A patient lift has moving rods at elbow height, guarded by a rectangular tube on each side. We need the piece that closes each tube end round the pivot: four a chair, 800 a year, ideally all alike.

Datum: the pivot axis and the tube's mid-plane, z outward. The tube is 80 x 30 mm with 2 mm walls and starts 44 mm from the axis. On the axis stands a 6 mm spacer, ending at z = 12.9, with an M4 button head of 7.6 mm on it. Inside swing the rods' ends, to 36.7 mm radius and z = 3.5, and a steel strip, to 35.2 mm radius and z = 7.9. Two M8 button heads on the strip reach z = 12.3, 14 to 30.2 mm from the axis; between them a plate that takes all hand loads lies above the strip, to z = 11.1. The frame's face is at z = -16, an actuator passes at z = 21. Two 4 mm leads come out outward near the tube. The guard tilts up to 59 degrees; spilt drinks must run out.

The piece only shields and lines up, since the plate takes the hand loads. At 800 a year, a thin ABS moulding from one plain tool suits it. It is open toward the frame and has 1 degree of draft, so it leaves the tool without side cores. It is symmetrical about the tube's axis and fits all four ends.

The outside continues the tube: 80 mm high, 30 mm deep, with a round end of 40 mm radius. Walls of 2 mm leave about 2 mm round the swinging strip, 1 mm round the rods' ends and 0.7 mm over the M8 heads. A spigot of three walls reaches 12 mm into the tube with 0.2 mm of play.

On the axis a low boss has a 6.2 mm hole for the spacer and a well for the screw head. The head keeps the cover on but doesn't clamp it, so it can turn. A 12 mm wide notch in the outer face lets the leads out. Drinks run out by the open side, toward which the draft slopes the walls. A 5 mm hole, 28 mm beyond the axis, adds little: even at 59 degrees it lies 11 mm above the lowest point.

The model, in CadQuery:

```python
"""Link cover. Open toward the frame; it turns on the spacer in the middle of the steel strip, here called the bridge. The leads leave by the notch, and a spigot of three walls lines it up with the tube"""

import cadquery as cq

DRAFT = 1  # of all mouldings
END_PLAY = 0.4  # between the rods and the bridge

LINK_X, LINK_H, LINK_W, LINK_WALL, COVER_SEAM, COVER_DRAIN = 269, 80, 30, 2, 44, 28
ROD_X = 265
ROD_T = 15
BRIDGE_T = 4
BRIDGE_IN = ROD_X + ROD_T / 2 + END_PLAY
COVER_SPACER_D, COVER_SPACER_L, COVER_SPIGOT, COVER_PLAY = 6, 5, 12, 0.2
SPINE_T = 3
SPINE_IN = BRIDGE_IN + BRIDGE_T + COVER_PLAY


def level(z):
    return cq.Workplane("XY", origin=(0, 0, z))


def link_cover_outline(inset=0, end=COVER_SEAM):
    half = LINK_H / 2 - inset
    return (
        level(-LINK_W / 2)
        .moveTo(0, -half)
        .lineTo(end, -half)
        .lineTo(end, half)
        .lineTo(0, half)
        .threePointArc((-half, 0), (0, -half))
        .close()
    )


def link_cover_hull():
    hull = link_cover_outline().extrude(LINK_W, taper=DRAFT)
    return hull.faces(">Z").edges("not >X").fillet(2.5)


def cover_spigot(inset, start=COVER_SEAM - 2, end=COVER_SEAM + COVER_SPIGOT):
    """A block that fills the tube's bore, less an inset; it reaches down to the cover's rim."""
    half = LINK_H / 2 - LINK_WALL - inset
    return (
        level(-LINK_W / 2)
        .moveTo((start + end) / 2, 0)
        .rect(end - start, 2 * half)
        .extrude(LINK_W - LINK_WALL - inset, taper=DRAFT)
    )


top, ceiling = LINK_W / 2, LINK_W / 2 - LINK_WALL
floor, head = SPINE_IN + SPINE_T + COVER_PLAY / 2 - LINK_X, BRIDGE_IN + BRIDGE_T + COVER_SPACER_L - LINK_X

above_rim = level(COVER_PLAY - ceiling).box(4 * COVER_SEAM, 2 * LINK_H, 2 * LINK_W, centered=(True, True, False))
cavity = link_cover_outline(LINK_WALL, COVER_SEAM - 3).extrude(LINK_W - LINK_WALL, taper=DRAFT)

# The boss stands on its small end; the screw well is drafted too, from the diameter of its floor
boss = level(floor).circle(13 / 2).extrude(ceiling - floor, taper=-DRAFT)
well = level(head - COVER_PLAY).circle(9 / 2).extrude(top - head + COVER_PLAY, taper=-DRAFT)

spacer_hole = level(0).circle((COVER_SPACER_D + COVER_PLAY) / 2).extrude(top)
drain = level(ceiling).center(-COVER_DRAIN, 0).circle(5 / 2).extrude(LINK_WALL)
notch = (
    level(top - 2 * LINK_WALL)
    .center(COVER_SEAM - 16, 0)
    .box(COVER_SEAM + 16, 12, 2 * LINK_WALL, centered=(False, True, False))
    .edges("|Z and <X")
    .fillet(5)
)

cover = (
    cover_spigot(COVER_PLAY)
    .intersect(above_rim)
    .union(link_cover_hull())
    .cut(cavity)
    .cut(cover_spigot(1.8, 0, 2 * COVER_SEAM))
    .union(boss)
    .cut(spacer_hole)
    .cut(well)
    .cut(drain)
    .cut(notch)
)

result = cover
```
